The forearm links a robot's roll joint to its wrist, houses two wrist motors and lets gripper hoses through. 3,000 a year.

Datum: rear joint face, x forward on the roll axis, y left, z up.
- Rear: a hub 90 across enters 5 deep; eight M5 screws come through it on a 68 circle.
- A tube for the hoses, 54 outside, 50 inside, is bonded in from x = 8 to 143. Behind that it is 55 outside and runs back through the hub; an O-ring of cord 2 seals it between x = 5 and 7.65. Wires leave its right side at x = 109, through a potted grommet, and must be reachable by hand.
- From x = 174 the hoses need the room left of y = -25, within 45 of the axis.
- Front face, x = 289: eight M5 screws at y = -32.5, z = ±12 and ±36, and y = -97, z = ±11 and ±31; 4 mm dowels at y = -32.5 and -97, z = 0.
- Motors, 40 square, reach 120 back from there, on axes (y, z) = (-66, -20.5) and (-69, 20.5).

Design for 600 N m of bending and 110 N m of twist at the rear. Coolant must stay off the motors.

Hoses on the left and motors on the right give the shape: a hollow body, half round on the left and square-shouldered on the right, whose left side is scooped away to y = -27 toward the front. It is cast in A356, by gravity in a steel die, as the elbow must carry its weight and 3,000 a year pays for the die. A sand core forms the rooms inside, which are wider than their mouths.

The motor bay is 47.5 × 83 mm for a pair that measures 43 × 81. The metal left and right of it takes the front screws.

The hose tube sits in a bored seat at each end. Between them the casting opens to 88 across, so that wires can be led from the tube to the motors. A hatch on the right, with a 98 × 48 window and six M4 screws, gives access. Bonded seats, the wires' potted grommet, a gasketed hatch and sealant between the front face and the wrist's motor plate shut the bay off from coolant; a breather plug that holds liquid back, in the M6 hole, evens out the pressure.

At the rear, 600 N m loads the worst screw with 4 × 600 / (8 × 0.068) = 4.4 kN, which M5 can hold. The joint faces are milled.

The part in CadQuery (millimetres):

```python
"""Forearm. x starts 278 behind the brief's datum: the rear joint face lies at x = 278, the front face at 567."""

import math
import cadquery as cq

PITCH = {3: 0.5, 4: 0.7, 5: 0.8, 6: 1, 8: 1.25, 10: 1.5, 12: 1.75}
STOCK = 2.5  # on cast faces that are machined
FIT = 0.02  # added to the diameter of the recess that the hub slides into
DOWEL_SLIDES = 4.02
LEAD_IN = 0.5
PILOT_GROOVE = (2.65, 1.6)


def polar(r, angle):
    return r * math.cos(math.radians(angle)), r * math.sin(math.radians(angle))


def both(*corners):
    """Corners and their mirror images across the first axis, in order round the outline."""
    return [*corners, *((c[0], -c[1], *c[2:]) for c in corners[::-1] if c[1])]


def level(axis, value):
    """The plane across an axis; its sketch runs in (y, z), (x, z) or (x, y)."""
    name, origin = {"X": ("YZ", (value, 0, 0)), "Y": ("XZ", (0, value, 0)), "Z": ("XY", (0, 0, value))}[axis]
    return cq.Plane.named(name, origin)


def on(axis, value, spots):
    return [level(axis, value).toWorldCoords(s) for s in spots]


def engaged(d, length, grip):
    """The thread that a screw needs below the joint face; grip is what it clamps."""
    return math.ceil(2 * (length - grip + 1.5 * PITCH[d])) / 2


BOND = 0.05
SHEET = 2
TUBE = 55
J4_SEAL = (90, 110, 12)  # bore, outside, width
HUB = (208, 283)
HUB_SCREW_CIRCLE = 34
FOREARM_START = 278
FOREARM_ROWS = [(274, 52, -54, 50), (292, 53, -60, 48), (318, 53, -90, 22), (380, 53, -93, 21), (450, 54, -97, 20), (530, 53, -102, 16), (570, 45.5, -102, 10)]
FOREARM_END, FOREARM_FLAT, HATCH_FACE, HATCH = 567, -27, -88, (322, 438, 36)
SCOOP = [(600, FOREARM_FLAT), (452, FOREARM_FLAT, 32), (442, 70), (600, 70)]
DISH = [(0, 421), (47, 421, 18), (49, 500), (0, 500)]
MOTOR_BAY, BAY_START = (-90.5, -43, 41.5), 445
LINER, LINER_FRONT_SEAT = (119, 421), 410
GASKET, GASKET_SQUEEZE = 1, 0.2
LINER_SEAT, LINER_GROOVE = 54, (TUBE + 2 * PILOT_GROOVE[1], HUB[1])  # the hub closes the O-ring's groove, on whose floor the liner's shoulder stops
LINER_SHOULDER = HUB[1] + PILOT_GROOVE[0]
HATCH_SCREWS = both((329, 30), (380, 30), (431, 30))
FLAT_HOLES = both((554, 25))
FLAT_PORT = (530, 37)
TUBE_HOLE = (302, 53, 0)
VENT_HOLE = (318, -20, -53)
ROOT_PAD, ROOT_PAD_END, DISH_BOSS = both((54, 0), (53.5, 15), (44, 18)), 298, (12, (-10, 36), 425)  # diameter, place, top
MOTOR_PLATE, WRIST_FLANGE = 5, 10
WRIST_SCREWS = both((-32.5, 36), (-32.5, 12), (-97, 31), (-97, 11))
WRIST_DOWELS = [(-32.5, 0), (-97, 0)]


def outline(plane, corners):
    """A sketch through corners (u, v) or (u, v, radius)."""
    points, ends = [cq.Vector(*c[:2]) for c in corners], []
    for k, c in enumerate(corners):
        p, r = points[k], c[2] if len(c) > 2 else 0
        a, b = (points[k - 1] - p).normalized(), (points[(k + 1) % len(points)] - p).normalized()
        half = a.getAngle(b) / 2
        ends.append((p + a * (r / math.tan(half)), p + (a + b).normalized() * (r / math.sin(half) - r), p + b * (r / math.tan(half))) if r else (p,))
    sketch = cq.Workplane(plane).moveTo(ends[0][-1].x, ends[0][-1].y)
    for e in ends[1:] + ends[:1]:
        sketch = sketch.lineTo(e[0].x, e[0].y)
        if len(e) == 3:
            sketch = sketch.threePointArc(e[1], e[2])
    return sketch.close()


def span(u0, u1, v0, v1, radius=0):
    return [(u0, v0, radius), (u1, v0, radius), (u1, v1, radius), (u0, v1, radius)]


def slab(corners, axis, start, end):
    """Extrudes an outline along an axis, from start to end."""
    return outline(level(axis, start), corners).extrude(start - end if axis == "Y" else end - start)


def turned(profile):
    """Revolves a profile of (radius, x) about the link's x."""
    return outline(cq.Plane((0, 0, 0), (0, 1, 0), (0, 0, -1)), profile).revolve(360, (0, 0, 0), (0, 1, 0))


def drill(at, out, *steps, above=0.5):
    """Tools for like holes that start at the points at; out points out of the metal.

    The steps are (diameter, depth); the last one ends in the drill's point.
    """
    profile, top = [(0, above)], above
    for d, depth in steps:
        profile += [(d / 2, top), (d / 2, -depth)]
        top = -depth
    profile.append((0, top - 0.364 * steps[-1][0] / 2))
    tool = cq.Workplane("XZ").polyline(profile).close().revolve(360, (0, 0, 0), (0, 1, 0)).val()
    return cq.Workplane("XY").newObject([tool.moved(cq.Location(cq.Plane(p, normal=out))) for p in at])


def tapped(at, out, d, length, depth=None):
    return drill(at, out, (d, length), (round(d - PITCH[d] + 0.001, 1), depth or length + 2 * PITCH[d]))


def between(rows, at):
    """The row at a place along the first column, on smooth curves that never overshoot the given rows."""
    rates = [[(v - u) / (b[0] - a[0]) for u, v in zip(a, b)] for a, b in zip(rows, rows[1:])]
    slopes = [rates[0], *([2 * p * q / (p + q) if p * q > 0 else 0 for p, q in zip(a, b)] for a, b in zip(rates, rates[1:])), rates[-1]]
    k = max(i for i in range(len(rows) - 1) if rows[i][0] <= at)
    h = rows[k + 1][0] - rows[k][0]
    t = (at - rows[k][0]) / h
    return [(1 + 2 * t) * (1 - t) ** 2 * a + t * (1 - t) ** 2 * h * p + t * t * (3 - 2 * t) * b + t * t * (t - 1) * h * q for a, b, p, q in zip(rows[k], rows[k + 1], slopes[k], slopes[k + 1])]


def flowing(rows, section, start, end, count):
    """A smooth solid through even sections."""
    return cq.Workplane(obj=cq.Solid.makeLoft([section(*between(rows, start + (end - start) * k / count)) for k in range(count + 1)]))


HATCH_WINDOW = span(HATCH[0] + 10, HATCH[1] - 8, -24, 24, 8)


def forearm_section(x, half, far, corner):
    """Half round on the left, square-shouldered on the right, where the motors lie."""
    return outline(level("X", x), [(half, -half, half - 0.2), (half, half, half - 0.2), (far + 1, half, corner), (far, 0), (far + 1, -half, corner)]).val()


form = flowing(FOREARM_ROWS, forearm_section, FOREARM_START - STOCK, FOREARM_END + STOCK, 24).union(slab(ROOT_PAD, "X", FOREARM_START - 1, ROOT_PAD_END))

# Bore, scoop, motor bay and hatch.
bore = TUBE / 2
dish = (
    turned(DISH)
    .intersect(slab(span(FOREARM_FLAT, 60, -60, 60), "X", 400, 500))
    .cut(cq.Workplane(level("X", 400)).center(*DISH_BOSS[1]).circle(DISH_BOSS[0] / 2).extrude(DISH_BOSS[2] - 400))
)
flat_bosses = cq.Workplane(level("Y", FOREARM_FLAT - 1)).pushPoints([*FLAT_HOLES, FLAT_PORT]).circle(7).extrude(-2)
core = (
    dish
    .union(turned([(0, 250), (bore - STOCK, 250), (bore - STOCK, 304), (44, 312), (44, 400), (bore - 1.5, LINER_FRONT_SEAT), (bore - 1.5, 436), (0, 436)]))
    .union(slab(SCOOP, "Z", -70, 70))
    .cut(flat_bosses)
    .union(slab(span(*MOTOR_BAY[:2], -MOTOR_BAY[2], MOTOR_BAY[2], 4), "X", BAY_START, 600))
    .union(slab(span(-76, -36, -40, 40, 8), "X", 400, BAY_START + 2))
    .union(slab(span(-76, -10, -40, 40, 8), "X", HATCH[0] + 2, 401))
    .union(slab(HATCH_WINDOW, "Y", -120, -70))
)

# Hub recess, O-ring groove with its lead-in, and liner seat
recess, groove, seat = (J4_SEAL[0] + FIT) / 2, LINER_GROOVE[0] / 2, (LINER_SEAT + BOND) / 2
machined_bore = turned([
    (0, FOREARM_START), (recess, FOREARM_START), (recess, HUB[1]),
    (groove + LEAD_IN, HUB[1]), (groove, HUB[1] + LEAD_IN), (groove, LINER_SHOULDER),
    (seat, LINER_SHOULDER), (seat, LINER[1] + 1), (0, LINER[1] + 1),
])

forearm = (
    form
    .cut(core)
    .intersect(slab(span(-150, 150, -150, 150), "X", FOREARM_START, FOREARM_END))
    .cut(machined_bore)
    .cut(slab(span(290, HATCH[1] + 1, -60, 60), "Y", -110, HATCH_FACE))
)

hub_screws = [polar(HUB_SCREW_CIRCLE, 45 * k) for k in range(8)]
hatch_grip = SHEET + GASKET - GASKET_SQUEEZE
forearm = (
    forearm
    # back
    .cut(tapped(on("X", HUB[1], hub_screws), (-1, 0, 0), 5, engaged(5, 80, 68)))
    # front
    .cut(tapped(on("X", FOREARM_END, WRIST_SCREWS), (1, 0, 0), 5, engaged(5, 25, MOTOR_PLATE + WRIST_FLANGE)))
    .cut(drill(on("X", FOREARM_END, WRIST_DOWELS), (1, 0, 0), (DOWEL_SLIDES, 6.5), (3.8, 7)))
    # right
    .cut(tapped(on("Y", HATCH_FACE, HATCH_SCREWS), (0, -1, 0), 4, engaged(4, 10, hatch_grip)))
    # flat
    .cut(tapped(on("Y", FOREARM_FLAT + 1, FLAT_HOLES), (0, 1, 0), 5, 7))
    .cut(tapped(on("Y", FOREARM_FLAT + 1, [FLAT_PORT]), (0, 1, 0), 8, 7))
    # left
    .cut(tapped([TUBE_HOLE], (0, 1, 0), 4, 8))
    # rim, with a zero mark: the two marks of an axis line up when it stands at zero
    .cut(tapped([VENT_HOLE], (0, 0, -1), 6, 8, depth=18))
    .cut(drill([(HUB[1], 0, between(FOREARM_ROWS, HUB[1])[1])], (0, 0, 1), (2.5, 0.6)))
)

result = forearm
```
